This piece joins a latch rod to the lever of a car door lock and must let the two swivel as the lever swings 45 degrees each way. The lever's end is 1.5 mm steel with a 6.2 mm hole, 5.6 mm from hole centre to edge. The rod is 3.5 mm wire, its end bent square with an inner radius of up to 2.5 mm; the end goes through the hole, and the shank runs off parallel to the lever's flat face with up to 40 N along it. There is 10 mm of room above the lever, the place is damp, and fitters have only their hands, for 100,000 locks a year.

Snapping by hand and swivelling without grease point to acetal, moulded in one piece.

A 6 mm bush turns in the lever's hole, under a 10.4 mm flange. A 1.2 mm slit splits the bush, and barbs stand out 0.4 mm on each half, so they overlap the hole by 0.3 mm a side. Pushed in, the halves close and then open behind the plate. The 3.7 mm bore takes the rod, which leaves each half only 0.1 mm to close. The clip can't come out while the rod is in.

An arm on the flange carries a hook over the shank, with its centre 3.2 mm above the lever. The hook's mouth is 2.9 mm, so the 3.5 mm rod snaps in sideways. A hollow between bush and hook makes room for the rod's bend. The hook ends 6.2 mm above the lever.

At 40 N the bush bears on the hole with 40 / (6 × 1.5) = 4.4 MPa.

The model, in FreeCAD:

```python
"""Rod clip. The flange stands on z = 0; the rod enters the bush from above and lies along x in the hook."""

import math

import FreeCAD as App
import Part
from FreeCAD import Vector

LEVER_T = 1.5
ROD_D, ROD_BEND = 3.5, 2.5  # the door's rod: 3.5 wire, its end bent square with this inner radius at most
CLIP_D = 10.4
CLIP_T = 1.6
CLIP_SINK = 1
CLIP_BLEND = 4
ROD_BORE = ROD_D + 0.2
HOOK_X, HOOK_END, HOOK_W, HOOK_H, HOOK_R, HOOK_MOUTH, ROD_Z = 4.4, 10.8, 5.8, 6.2, 0.6, ROD_D - 0.6, 3.2
BUSH_D, BUSH_L, SLIT_W = 6, 4.4, 1.2
BARB, BARB_Z, BARB_LAND, BARB_RAMP = 0.4, LEVER_T + 0.2, 0.5, 18

X, Y, Z = Vector(1, 0, 0), Vector(0, 1, 0), Vector(0, 0, 1)
EPS = 0.01


def rod_bend():
    """Room for the rod's bend, from the bush into the hook."""
    radius = ROD_BEND + ROD_D / 2
    circle = Part.makeCircle(ROD_BORE / 2 - 0.05, Vector(0, 0, ROD_Z - radius), -Z)
    return Part.Face(Part.Wire(circle)).revolve(Vector(radius, 0, ROD_Z - radius), Y, 90)


flange = Part.makeCylinder(CLIP_D / 2, CLIP_T)
flange = flange.fuse(
    Part.makeBox(HOOK_END - 2 * HOOK_R, HOOK_W, CLIP_T, Vector(0, -HOOK_W / 2, 0))
).removeSplitter()
corners = [
    e
    for e in flange.Edges
    if abs(e.CenterOfMass.z - CLIP_T / 2) < EPS and e.CenterOfMass.x < CLIP_D / 2
]
flange = flange.makeFillet(CLIP_BLEND, corners)
rim = [e for e in flange.Edges if isinstance(e.Curve, Part.Circle) and e.CenterOfMass.z > CLIP_T - EPS]
flange = flange.makeFillet(HOOK_R, rim)

bush = Part.makeCylinder(BUSH_D / 2, BARB_Z, Vector(0, 0, -BARB_Z))

# The barbs stand out only in the way that the bush's halves close
barb = Part.makeCylinder(BUSH_D / 2, BARB_LAND, Vector(0, 0, -BARB_Z - BARB_LAND), Z, 180)
ramp_l = BUSH_L - BARB_Z - BARB_LAND
ramp = Part.makeCone(
    BUSH_D / 2 - ramp_l * math.tan(math.radians(BARB_RAMP)),
    BUSH_D / 2,
    ramp_l,
    Vector(0, 0, -BUSH_L),
    Z,
    180,
)
barb = barb.fuse(ramp).rotated(Vector(), Z, 90).translated(Vector(-BARB, 0, 0))

hook = Part.makeBox(HOOK_END - HOOK_X, HOOK_W, HOOK_H, Vector(HOOK_X, -HOOK_W / 2, 0))
rounded = [
    e
    for e in hook.Edges
    if e.CenterOfMass.z > HOOK_H - EPS or (e.CenterOfMass.x > HOOK_END - EPS and e.CenterOfMass.z > EPS)
]
hook = hook.makeFillet(HOOK_R, rounded)

rod = Part.makeCylinder(ROD_BORE / 2, HOOK_END, Vector(0, 0, ROD_Z), X)
rod = rod.fuse(Part.makeBox(HOOK_END, HOOK_W, HOOK_MOUTH, Vector(0, -HOOK_W, ROD_Z - HOOK_MOUTH / 2)))

bore = Part.makeCylinder(ROD_BORE / 2, BUSH_L + CLIP_T, Vector(0, 0, -BUSH_L))
sink = Part.makeCone(ROD_BORE / 2, ROD_BORE / 2 + CLIP_SINK, CLIP_SINK, Vector(0, 0, CLIP_T - CLIP_SINK))
slit = Part.makeBox(
    SLIT_W,
    BUSH_D + 2 * BARB,
    2 * BUSH_L,
    Vector(-SLIT_W / 2, -BUSH_D / 2 - BARB, -BUSH_L),
)

clip = flange.multiFuse([bush, barb, barb.rotated(Vector(), Z, 180), hook])
for tool in (rod, bore, sink, rod_bend(), slit):
    clip = clip.cut(tool)

result = clip.removeSplitter()
Part.show(result)
```
